A soft silicone sleeve, worn on the hand inside a hard nylon shell, is held to that shell by M3 screws, and this part is the nut that stays in the sleeve. Taking the shell's inner clamping face as datum, the shell is 1.6 mm thick there with a 5.5 mm recess round the nut, the screw is 4 mm long under its head, and skin lies close behind the silicone, so neither screw nor nut may press on it. The nut must not turn when the screw is tightened, sees up to about 220 N across its axis (a third of a 667 N pull on the hand), meets sweat and soapy water, and is needed 120 times a year.

The nut needs a good hold in soft silicone and very little height. It is turned from 303 stainless bar, which cuts freely and resists sweat, though less well than 304, then tapped M3 and parted off.

A 4.5 mm barrel, 2 mm long, drops into the 5.5 mm recess and bears on the shell, so the screw clamps metal on nylon and doesn't squeeze the sleeve. Behind it a 12 mm flange only 0.6 mm thick spreads the load. Four 2 mm holes through the flange let the silicone run through, which stops the nut from turning. The flange's outer edges are chamfered by 0.2 mm so they don't cut the silicone. The rims of the four holes have the same 0.2 mm chamfer on both faces, because the silicone pulls on them and sharp ones would cut it.

The screw reaches 4 − 1.6 = 2.4 mm into a thread 2.6 mm long, so its end stays inside. Across an M3 stress area of 5 mm², 220 N is only 44 MPa. The silicone is the weaker partner and needs a pull test.

The part in OpenSCAD (millimetres):

```openscad
// Anchor.

$fn = 96;

ANCHOR_D = 4.5;
ANCHOR_FLANGE = 12;
ANCHOR_T = 0.6;
ANCHOR_HOLES = [4, 2, 4];  // holes: number, diameter, radius
ANCHOR_LENGTH = 2;
BORE_D = 3;
CHAMFER = ANCHOR_T / 3;
eps = 0.01;

// Disc standing on z = 0, chamfered at both rims
module flange() {
    r = ANCHOR_FLANGE / 2;
    rotate_extrude()
        polygon([
            [0, 0], [r - CHAMFER, 0], [r, CHAMFER],
            [r, ANCHOR_T - CHAMFER], [r - CHAMFER, ANCHOR_T], [0, ANCHOR_T]
        ]);
}

// Cutter for a hole through the flange, widening at both rims
module flange_hole(d) {
    r = d / 2;
    rim = r + CHAMFER + eps;
    rotate_extrude()
        polygon([
            [0, -eps], [rim, -eps], [r, CHAMFER],
            [r, ANCHOR_T - CHAMFER], [rim, ANCHOR_T + eps], [0, ANCHOR_T + eps]
        ]);
}

// M3 nut whose barrel bears on the shell; the liner's silicone runs through its flange and keeps it from turning
module anchor() {
    count = ANCHOR_HOLES[0];
    diameter = ANCHOR_HOLES[1];
    radius = ANCHOR_HOLES[2];

    translate([0, 0, -ANCHOR_LENGTH - ANCHOR_T])
        difference() {
            union() {
                difference() {
                    flange();
                    // the holes' rims too, on which the silicone pulls
                    for (i = [0 : count - 1])
                        rotate([0, 0, i * 360 / count])
                            translate([radius, 0, 0])
                                flange_hole(diameter);
                }
                translate([0, 0, ANCHOR_T / 2])
                    cylinder(d = ANCHOR_D, h = ANCHOR_LENGTH + ANCHOR_T / 2);
            }
            translate([0, 0, -eps])
                cylinder(d = BORE_D, h = ANCHOR_LENGTH + ANCHOR_T + 2 * eps);
        }
}

anchor();
```
